A server power socket grips a 1.7 mm blade between two contacts. Design the right-hand one: 30 A, up to 105 °C, 250,000 a year. In mm: x from blade centre, y back from mating face, z above board.
- Blade: z 1 to 9, entering to y 7.3, with a 7 degree nose 2 long.
- Mouth's edge: x 0.99, y 0.8; the blade must never stub on the contact.
- Outer wall: x 2.23.
- Housing groove: 0.67 wide at x 1.7, open at y 22.5. Roof z 8.65 from y 16.65, 8.85 from y 19.5. Floor z 1.1 from y 12.2, open below from y 13.3.
- Ledge: z 1.1, x 2.04 to 2.57, behind y 17.3.
- Spring rests: x 0.87, y 7.7, 1.2 high, at z 2.15, 4.05, 5.95, 7.85.
- Board holes: 1.8 at y 14.2, 16.7, 19.2, 21.7; board to 2.4 thick.
- Plugging pushes it back with 5 N.

Current and warmth together pick the metal: C15100 zirconium copper, 0.65 mm thick, conducts at 95% IACS and relaxes little when hot. It is stamped and formed from coil, then plated, with gold only on the crowns.

The plate stands parallel to the blade, so fingers and tails share one flat outline. Three fingers, 1.35 mm wide, touch the four rests only with their edges. Together they give 2.6 mm² of copper.

Each finger leans 3.4 degrees inward over 13.6 mm as it sits on the rests; the die bends it 1.1 degrees further for preload. With the blade in, a rigid root would see about 330 MPa, under the 430 MPa yield. The tips flare 28 degrees outward and hide 0.18 mm behind the mouth's edge.

Two barbs of different heights each bite 0.1 mm into fresh roof. Half-sheared feet below them stand on the ledge. Four 1.4 mm tails reach 3.5 mm down, through the thickest board.

The part in CadQuery (millimetres):

```python
"""Right terminal.

Here x = 0 is the middle of the plate, which sits 1.7 from the blade's centre; y and z are the brief's.
"""

from math import cos, radians, sin, tan
import cadquery as cq

HEIGHT = 10
SLOT_Z = HEIGHT / 2
SEAT_Z = 1.1
GROOVE_TOPS = (8.65, 8.85)
STRIP, CORNER_R = 0.65, 0.35
FINGERS, FINGER_PITCH, FINGER_W = 3, 1.9, 1.35
FINGER_ZS = [SLOT_Z + (i - (FINGERS - 1) / 2) * FINGER_PITCH for i in range(FINGERS)]
FINGER_GAP = FINGER_PITCH - FINGER_W
GAP_ZS = [z - FINGER_PITCH / 2 for z in FINGER_ZS]
FLARE, FLARE_L, TIP_W, TIP_L = 28, 1.2, 0.9, 0.7  # tips of full thickness, not coined thin
LEAN, ARM_L, BEND_R, ROOT_Y = 3.4, 13.6, 1.3, 16.2  # as the fingers rest on the lands, 1.2 between the crowns
PLATE_FRONT, PLATE_REAR, PLATE_BOTTOM = 16.65, 22.4, 0.4
STUB_Y = PLATE_FRONT - CORNER_R
GRIP_YS = (18, 21.2)  # at each a barb above and a foot below
BARB_RAMP, BARB_BACK, BARB_H, BITE = 1, 0.05, 0.2, 0.1
FOOT_D, FOOT_H = 1, 0.35  # half-sheared studs that stand on the seat
FOOT_Z = SEAT_Z + FOOT_D / 2
TAILS, TAIL_PITCH, TAIL_W, TAIL_L = 4, 2.5, 1.4, 3.5  # for plated holes of 1.8 in boards to 2.4 thick
TAIL_POINT_W, TAIL_POINT_L = 0.7, 0.7
TAIL_YS = [PLATE_REAR - TAIL_W / 2 - i * TAIL_PITCH for i in range(TAILS)]
HEEL_Y = TAIL_YS[-1] - TAIL_W / 2
TOE_L, TOE_LEAD = 1.3, 0.2  # ahead of the first tail: it rests on the seat and holds the housing down
TOE_Y = HEEL_Y - TOE_L


def both_sides(corners):
    return corners + [(-x, *rest) for x, *rest in reversed(corners)]


def barbed_edge():
    """The plate's upper edge as (y, z, corner radius), from the top finger to the rear"""
    valleys = [top + BITE - BARB_H for top in GROOVE_TOPS]
    corners = [(PLATE_FRONT, FINGER_ZS[-1] + FINGER_W / 2, CORNER_R / 2), (PLATE_FRONT, valleys[0], CORNER_R / 2)]
    for y, valley in zip(GRIP_YS, valleys):
        corners += [(y - BARB_RAMP, valleys[0], 0), (y, valley + BARB_H, 0), (y + BARB_BACK, valley, 0)]
    return corners + [(PLATE_REAR, valleys[-1], 0)]


def tailed_edge():
    """The plate's lower edge likewise, from the rear: the tails, then the toe under the lowest finger"""
    side = [(TAIL_W / 2, PLATE_BOTTOM, CORNER_R), (TAIL_W / 2, TAIL_POINT_L - TAIL_L, 0), (TAIL_POINT_W / 2, -TAIL_L, 0)]
    tails = [(y + dy, z, r) for y in TAIL_YS for dy, z, r in both_sides(side)]
    toe = [(HEEL_Y, SEAT_Z, CORNER_R / 2), (TOE_Y + TOE_LEAD, SEAT_Z, 0), (TOE_Y, SEAT_Z + TOE_LEAD, 0),
           (TOE_Y, GAP_ZS[0] - FINGER_GAP / 2, 0)]
    return tails[1:-1] + toe


def beside(point, angle, along, side):
    """The (x, y) at a distance along a finger's run from a point, and to one side of its middle line"""
    a = radians(angle)
    return (point.x + along * sin(a) + side * cos(a), point.y - along * cos(a) + side * sin(a))


root = cq.Vector(0, ROOT_Y)
crown = cq.Vector(-ARM_L * sin(radians(LEAN)), ROOT_Y - ARM_L * cos(radians(LEAN)))
flare = cq.Vector(sin(radians(FLARE)), -cos(radians(FLARE)))
neck = crown + flare * (FLARE_L - TIP_L)

# Plate with barbs, solder tails and the roots of the fingers
corners = barbed_edge() + tailed_edge()
terminal = (
    cq.Workplane("YZ", origin=(-STRIP / 2, 0, 0))
    .polyline([(STUB_Y, corners[-1][1]), *[(y, z) for y, z, _ in reversed(corners)], (STUB_Y, corners[0][1])])
    .close()
    .extrude(STRIP)
)
for y, z, radius in corners:
    if radius:
        terminal = terminal.edges(cq.selectors.NearestToPointSelector((0, y, z))).fillet(radius)
gaps = (
    cq.Workplane("YZ", origin=(-STRIP / 2, 0, 0))
    .pushPoints([(ROOT_Y, z) for z in GAP_ZS])
    .slot2D(2 * (PLATE_FRONT - ROOT_Y) + FINGER_GAP, FINGER_GAP)
    .extrude(STRIP)
)
terminal = terminal.cut(gaps)

# Feet that take the thrust of the barbs, on the outer face, and the pits that they are sheared from
feet, pits = [
    cq.Workplane("YZ", origin=(face, 0, 0))
    .pushPoints([(y, FOOT_Z) for y in GRIP_YS])
    .circle(FOOT_D / 2)
    .extrude(FOOT_H)
    for face in (STRIP / 2, -STRIP / 2)
]
terminal = terminal.union(feet).cut(pits)

# Spring fingers: each leans in to its crown, then flares out to a tapered tip
root_bend = (BEND_R + STRIP / 2) * tan(radians(LEAN / 2))
crown_bend = (BEND_R + STRIP / 2) * tan(radians((LEAN + FLARE) / 2))
stations = [
    (cq.Vector(0, STUB_Y), 0, 0),
    (root, 0, -root_bend),
    (root, -LEAN, root_bend),
    (crown, -LEAN, -crown_bend),
    (crown, FLARE, crown_bend),
    (neck, FLARE, 0),
]
inner = [beside(*station, -STRIP / 2) for station in stations]
outer = [beside(*station, STRIP / 2) for station in stations]
tip = (
    cq.Sketch()
    .polygon([(0, -FINGER_W / 2), (TIP_L, -TIP_W / 2), (TIP_L, TIP_W / 2), (0, FINGER_W / 2), (0, -FINGER_W / 2)])
    .vertices(">X")
    .fillet(CORNER_R)
    .reset()
)
for z in FINGER_ZS:
    finger = (
        cq.Workplane("XY", origin=(0, 0, z - FINGER_W / 2))
        .moveTo(*inner[0])
        .lineTo(*inner[1])
        .tangentArcPoint(inner[2], relative=False)
        .lineTo(*inner[3])
        .tangentArcPoint(inner[4], relative=False)
        .lineTo(*inner[5])
        .lineTo(*outer[5])
        .lineTo(*outer[4])
        .tangentArcPoint(outer[3], relative=False)
        .lineTo(*outer[2])
        .tangentArcPoint(outer[1], relative=False)
        .lineTo(*outer[0])
        .close()
        .extrude(FINGER_W)
    )
    finger_tip = (
        cq.Workplane(cq.Plane(neck + cq.Vector(0, 0, z), flare, flare.cross(cq.Vector(0, 0, 1))))
        .workplane(offset=-STRIP / 2)
        .placeSketch(tip)
        .extrude(STRIP)
    )
    terminal = terminal.union(finger).union(finger_tip)

result = terminal
```
